Damp fertiliser bridges over the outlet of our drone's hopper. Design what breaks the bridges.

Datum: the seat on an upright drive shaft, z up. Above the seat the shaft has a hexagon 12 mm across flats and 2.9 mm high, then an M6 thread for an 18 mm washer and a nut. It turns at 65 rpm. The outlet below is a round throat, 134 mm across, on the same axis. The hopper's floor lies 9 mm below the seat, and screw heads end 4 mm below it. Up to a radius of 80 mm and a height of 60 mm the room is free.

Granules of 0.5 to 5 mm, up to 50 kg of them, lie on top. They are abrasive, salty and often moist. It must come off for cleaning. 20,000 a year.

Salt would attack plain steel, and the shape is simple, so I mould it in PA6-GF30, in one piece.

It is a flat bar, 112 mm long and 3 mm thick, 24 mm wide at the hub and 10 mm at the tips. It sweeps most of the throat's width and passes 4 mm above the screw heads. Near each tip a finger rises to 36 mm above the seat, into the granules where bridges form. A rib 6 mm high runs from hub to finger and stiffens the bar against the load on it. The granules' push bends the fingers most at their feet, and glass-filled nylon cracks from a sharp inside corner, so the corners between finger and bar have a radius of 1 mm.

The hub has a hexagonal hole of 12.15 mm. The bar is 0.1 mm thicker than the hexagon is high, so the washer clamps the bar and not the shaft. The ribs start 10 mm from the axis, just clear of the washer. About 6 mm of material remains beside the hexagon's flats.

CAD program (CadQuery, mm):

```python
"""Stirrer."""

import math
import cadquery as cq


def cos(angle):
    return math.cos(math.radians(angle))


def tan(angle):
    return math.tan(math.radians(angle))


SIDES = (1, -1)  # toward +x, toward -x
HUB_HEX = 12  # the shaft's hexagon, across flats
FOOT_R = 1  # inside corners at the fingers' feet, where they bend most
DRAFT = 1


def bar_outline(inset=0):
    """The bar's rounded outline, with every side moved inward by the inset."""
    slant = inset * math.hypot(56, 7) / 56  # the inset of the sloping sides, measured along y
    x = 56 - inset
    y_mid = 12 - slant
    y_end = 5 + inset * 7 / 56 - slant
    points = [(0, -y_mid), (x, -y_end), (x, y_end), (0, y_mid), (-x, y_end), (-x, -y_end), (0, -y_mid)]
    return cq.Sketch().polygon(points).vertices().fillet(4 - inset)


def block(x, length, width, z0, z1):
    """A block centred on x, which narrows toward z1 by its draft."""
    inset = (z1 - z0) * tan(DRAFT)
    return (
        cq.Workplane("XY", origin=(x, 0, z0))
        .rect(length, width)
        .workplane(offset=z1 - z0)
        .rect(length - 2 * inset, width - 2 * inset)
        .loft(ruled=True)
    )


piece = (
    cq.Workplane("XY")
    .placeSketch(bar_outline(), bar_outline(3 * tan(DRAFT)).moved(cq.Location(cq.Vector(0, 0, 3))))
    .loft(ruled=True)
)
for s in SIDES:
    piece = piece.union(block(s * 48.5, 9, 3.6, 3, 36))
piece = piece.edges(cq.selectors.BoxSelector((-54, -2, 2.9), (54, 2, 3.1))).fillet(FOOT_R)
for s in SIDES:
    piece = piece.union(block(s * 30, 40, 2.6, 2, 9))  # rooted 1 mm deep in the bar, to merge cleanly with the rounded feet
piece = piece.cut(cq.Workplane("XY").polygon(6, (HUB_HEX + 0.15) / cos(30)).extrude(3))

result = piece
```
